- Closes a quadcopter's slide-in lithium pack for good. 100,000 a year.
- Datum: x forward, z up from the floor, mm.
- Case: x -49.7 to 22, half width 14.3, wall 1.1. The rim is at z 27.7, with an inner ledge at 27.3 that starts 0.5 from the outside.
- Tunnel: half width 14.6, ceiling z 30.8, upper corners filled by 2.55 at 45°. An inverted pack must not enter.
- Cell top z 27.7, behind x 8.7; it may swell by 10% of its 12.2. A thermistor 0.5 thick lies on it at x -1 to 5.
- A partition, x 9.8 to 10.8 at its top, ends at z 27.3. A circuit board, x 13 to 14, ends at z 28.5; both need holding. The board gets warm.
- A receptacle, x 14 to 22, half width 5.5, from z 23 up, takes blade contacts that hang down to z 25 and enter at its front as the pack slides in.
- The user grips the tail end, squeezing a latch from below at x -55 to -49, and pulls with a few newtons.

Swelling sets the height. Ten per cent is 1.2 mm; a roof with its underside at z 29.5 leaves 1.8, and 1.3 over the thermistor. With a 1.1 mm wall the top is at 30.6, just under the ceiling.

The upper long edges are chamfered by 2.4 mm to pass the tunnel's filled corners, which the pack's square lower edges cannot.

Flame-retardant ABS suits a lithium cell and is easily welded by ultrasound. A tongue, 0.55 mm wide and 0.4 deep, drops onto the case's ledge. Under it a 0.25 mm bead melts first and makes the joint, with no screws or glue.

Inside, a cross rib overlaps the partition by 1 mm and backs it. Two braces end 0.1 mm above the board and keep it down.

The roof and the nose are notched for the receptacle, and four slots open the board's end only. In the craft the ceiling, 0.2 mm above, lets little air through them, so the board's heat must be measured there at full current. At the tail a beak with two finger grooves reaches to x -55, opposite the latch, so that thumb and forefinger pull together.

CAD program (FreeCAD, mm):

```python
"""Battery lid. Drawn as it is moulded: the bead under its tongue melts when the horn presses the lid home."""

import math
import FreeCAD as App
import Part
from FreeCAD import Vector

WALL = 1.2
PIN_DRAFT = 0.6
FAR = 150                      # reach of cutting bodies
DECK = 32                      # top of the frame's deck, rim of the top cover
CEILING = DECK - WALL
REAR_FLOOR = 13.1
SIDES = (1, -1)
PACK_X = (-49.7, 22)
PACK_HALF = 14.3
PACK_WALL = 1.1
PACK_FOOT = REAR_FLOOR + WALL + 0.1
PACK_FLOOR, PACK_SEAM, PACK_TOP = PACK_FOOT + PACK_WALL, 27.7, CEILING - 0.2
PACK_KEY, PACK_NOSE = 2.4, 0.8                      # chamfers: the lid's, which key it in the tunnel, and the nose's lead-in
SEAM_STEP, WELD_BEAD = (0.55, 0.4), 0.25            # the lid's tongue, wide and deep, and the energy director on it
CELL_SIZE = (57, 25.6, 12.2)
CELL_X = -19.8
CELL_END = CELL_X + CELL_SIZE[0] / 2
CELL_PAD = (14, 9, 1)
PARTITION_X, TAB_NOTCH = CELL_END + CELL_PAD[2], (7.4, 12.4)    # the wall between cell and board, and its notches for the cell's tabs
LATCH_X = (-55, -29)
BEAK = [(LATCH_X[0], 5), (PACK_X[0], 9.5)]          # the forefinger's grip on the lid
PACK_VENT_X, PACK_VENT_Y, PACK_VENT_SLOT = 17, (7.4, 9.8), (4.6, 1.2)
PACK_BOARD_X = 13
PACK_BOARD_SIZE = (25.4, 13)
PACK_BOARD_Z = PACK_FLOOR + PACK_BOARD_SIZE[1] / 2
RECEPTACLE_HALF, RECEPTACLE_Z = 5.5, 23
BOARD_THICK = 1


def tan(degrees):
    return math.tan(math.radians(degrees))


def both_sides(half):
    """A plan that is symmetric about x."""
    return [(x, -y) for x, y in half] + half[::-1]


def symmetric(half):
    """A cross-section that is symmetric about its upright axis."""
    return half + [(-y, z) for y, z in half[::-1]]


def pairs(*points):
    return [(x, side * y) for x, y in points for side in SIDES]


def oblong(x0, x1, y0, y1):
    return [(x0, y0), (x1, y0), (x1, y1), (x0, y1)]


def around(at, size):
    return oblong(at[0] - size[0] / 2, at[0] + size[0] / 2, at[1] - size[1] / 2, at[1] + size[1] / 2)


def inset(points, by):
    """The polygon with every side moved inward."""
    corners = [Vector(x, y, 0) for x, y in points]
    sides = list(zip(corners, corners[1:] + corners[:1]))
    way = math.copysign(1, sum(a.cross(b).z for a, b in sides))
    inward = [Vector(0, 0, way).cross(b - a).normalize() for a, b in sides]
    moved = [p + (inward[k - 1] + inward[k]) * (by / (1 + inward[k - 1].dot(inward[k]))) for k, p in enumerate(corners)]
    return [(p.x, p.y) for p in moved]


def polygon(points):
    return Part.makePolygon(points + points[:1])


def outline(points, z=0):
    return polygon([Vector(x, y, z) for x, y in points])


def drafted(points, z0, z1, draft=0):
    """An extrusion from z0 that narrows toward z1; it has the given outline at z0."""
    if not draft:
        return Part.Face(outline(points, z0)).extrude(Vector(0, 0, z1 - z0))
    end = inset(points, tan(draft) * abs(z1 - z0))
    return Part.makeLoft([outline(points, z0), outline(end, z1)], True, True)


def across(profile, half=FAR):
    """A side profile (x, z) extruded to both sides."""
    return Part.Face(polygon([Vector(x, -half, z) for x, z in profile])).extrude(Vector(0, 2 * half, 0))


def along(section):
    """A section across the pack (y, z) extruded to the front and the rear."""
    return Part.Face(polygon([Vector(-FAR, y, z) for y, z in section])).extrude(Vector(2 * FAR, 0, 0))


def pack_plan(depth=0):
    x0, x1 = PACK_X
    return inset(both_sides([(x0, PACK_HALF), (x1 - PACK_NOSE - 0.4, PACK_HALF), (x1, PACK_HALF - PACK_NOSE - 0.4)]), depth)


def pack_side():
    """The pack seen from the side, with its nose's chamfers."""
    x = PACK_X[1]
    return across([(-FAR, PACK_FOOT), (x - PACK_NOSE, PACK_FOOT), (x + 1, PACK_FOOT + PACK_NOSE + 1), (x + 1, PACK_TOP - PACK_NOSE - 1), (x - PACK_NOSE, PACK_TOP), (-FAR, PACK_TOP)])


def receptacle_box(play):
    return drafted(oblong(PACK_BOARD_X + BOARD_THICK, PACK_X[1] + 10 * play, -RECEPTACLE_HALF - play, RECEPTACLE_HALF + play), RECEPTACLE_Z - play, PACK_TOP + 10 * play, -PIN_DRAFT)


def pack_vents(z, height):
    """They open the board's compartment; the cell's stays shut."""
    r = PACK_VENT_SLOT[1] / 2
    a = PACK_VENT_SLOT[0] / 2 - r
    vents = []
    for x, y in pairs(*((PACK_VENT_X, y) for y in PACK_VENT_Y)):
        p1, p2 = Vector(x - a, y - r, z), Vector(x + a, y - r, z)
        p3, p4 = Vector(x + a, y + r, z), Vector(x - a, y + r, z)
        slot = Part.Wire([
            Part.LineSegment(p1, p2).toShape(),
            Part.Arc(p2, Vector(x + a + r, y, z), p3).toShape(),
            Part.LineSegment(p3, p4).toShape(),
            Part.Arc(p4, Vector(x - a - r, y, z), p1).toShape(),
        ])
        vents.append(Part.Face(slot).extrude(Vector(0, 0, height)))
    return vents


def lid_body(foot, depth=0):
    section = symmetric([(PACK_HALF + 1, PACK_SEAM - 3), (PACK_HALF + 1, PACK_TOP - PACK_KEY - 1), (PACK_HALF - PACK_KEY, PACK_TOP)])
    return along(inset(section, depth)).common(drafted(pack_plan(depth), foot, PACK_TOP))


(wide, deep), roof_z = SEAM_STEP, PACK_TOP - PACK_WALL
tongue = drafted(pack_plan(PACK_WALL - wide), PACK_SEAM - deep, PACK_SEAM)
tongue = tongue.fuse(drafted(pack_plan(PACK_WALL - wide + 0.05), PACK_SEAM - deep, PACK_SEAM - deep - WELD_BEAD, 35))
tongue = tongue.cut(drafted(pack_plan(PACK_WALL), PACK_SEAM - deep, PACK_SEAM - deep - WELD_BEAD, -35))

part = lid_body(PACK_SEAM).common(pack_side())
part = part.fuse(tongue).removeSplitter()
part = part.cut(lid_body(PACK_SEAM - deep, PACK_WALL))
part = part.fuse(drafted(both_sides(BEAK), PACK_TOP, roof_z - 0.5)).removeSplitter()
for x in (BEAK[0][0] + 1, BEAK[0][0] + 3):           # grooves for the finger
    part = part.cut(drafted(around((x, 0), (1, 2 * BEAK[0][1] - 1)), PACK_TOP, PACK_TOP - 0.4, 20))
x = PARTITION_X + PACK_WALL + 0.05                   # a rib backs the partition's top; two more brace it and keep the board down
part = part.fuse(drafted(oblong(x, x + PACK_WALL, -TAB_NOTCH[0], TAB_NOTCH[0]), roof_z, PACK_SEAM - deep - 1, PIN_DRAFT))
for side in SIDES:
    top = PACK_BOARD_Z + PACK_BOARD_SIZE[1] / 2 + 0.1
    brace = [(x + 0.5, roof_z), (x + 0.5, PACK_SEAM - deep - 0.9), (PACK_BOARD_X - 0.2, PACK_SEAM - deep - 0.9), (PACK_BOARD_X - 0.15, top), (PACK_BOARD_X + 1.5, top), (PACK_BOARD_X + 1.5, roof_z)]
    part = part.fuse(across(brace, PACK_WALL / 2).translated(Vector(0, side * (TAB_NOTCH[0] - 1), 0)))
part = part.removeSplitter()
part = part.cut(receptacle_box(0.05))
for vent in pack_vents(roof_z, PACK_WALL):
    part = part.cut(vent)

result = part.removeSplitter()
Part.show(result)
```
